Behind the second joint of a ceiling robot, the link's flat back is open for wiring. This cover closes it. Datum: the joint's axis, x across and z up.

- Openings to cover: a round one of 47 mm radius on the axis, and windows in the column above, up to z = 134 and about 60 mm wide.
- The back face is a disc 106 mm across, with a column 77 mm wide rising from it.
- M3 threads in the face: (±28, 155), (±43, 25.5), (±25.5, −43).
- A lamp begins at z = 163.5.
- Cables lie close behind, so nothing may stand inward.
- It is removed for service, sees only knocks by hand, and is painted to match the link. 400 a year.

A flat face and no load call for flat sheet: 5052-H32, 3 mm thick, laser-cut and painted. That is stiff enough to lie flat between screws up to 130 mm apart, and needs no tooling.

The outline follows the link. A disc of 53 mm radius covers the joint, and a 76 mm wide strip runs up to z = 160, which leaves 3.5 mm below the lamp. The strip's top corners have 3 mm radii.

Six 3.4 mm holes match the threads. The four round the joint are 50 mm from its axis, so only 1.3 mm of sheet is left outside each hole. That is enough for a cover, and the button heads still end just inside the rim. The inner side is plain, so no rib or flange can rub the cables.

The model, in build123d:

```python
"""C-arm panel, drawn lying flat: origin on the joint's axis, x across, y up (the brief's z). The inner face is z = 0."""

from functools import cache
from build123d import *

CLEAR = {2.5: 2.9, 3: 3.4, 4: 4.5}
DRUM_R = 53
C_COVER_T = 3
C_PLAN = ((53, 60), (49, 152), (38, 218))  # the link's half width at three depths, front to back; the last is the strip's
C_PANEL_TOP = 160
C_PANEL_SCREWS = [(s * x, z) for x, z in ((28, 155), (43, 25.5), (25.5, -43)) for s in (-1, 1)]


def outline(corners):
    """A polygon; a corner's third number is its radius."""
    points = [c[:2] for c in corners]
    if sum(a[0] * b[1] - a[1] * b[0] for a, b in zip(points, points[1:] + points[:1])) < 0:
        points.reverse()
    with BuildSketch() as sketch:
        Polygon(*points, align=None)
        for x, y, radius in (c for c in corners if len(c) == 3):
            fillet(sketch.vertices().sort_by_distance((x, y, 0))[0], radius)
    return sketch.sketch


def window(x0, x1, y0, y1, radius=0):
    return outline([(x, y, radius) if radius else (x, y) for x, y in ((x0, y0), (x1, y0), (x1, y1), (x0, y1))])


def discs(d, *centres):
    with BuildSketch() as sketch, Locations(*(centres or [(0, 0)])):
        Circle(d / 2)
    return sketch.sketch


def sheet(shape, holes, t):
    with BuildPart() as plate:
        with BuildSketch():
            add(shape)
            add(holes, mode=Mode.SUBTRACT)
        extrude(amount=t)
    return plate.part


@cache
def make_c_arm_panel():
    half = C_PLAN[-1][0]
    with BuildSketch() as shape:
        Circle(DRUM_R)
        add(window(-half, half, 0, C_PANEL_TOP, 3))
    return sheet(shape.sketch, discs(CLEAR[3], *C_PANEL_SCREWS), C_COVER_T)


result = make_c_arm_panel()
```
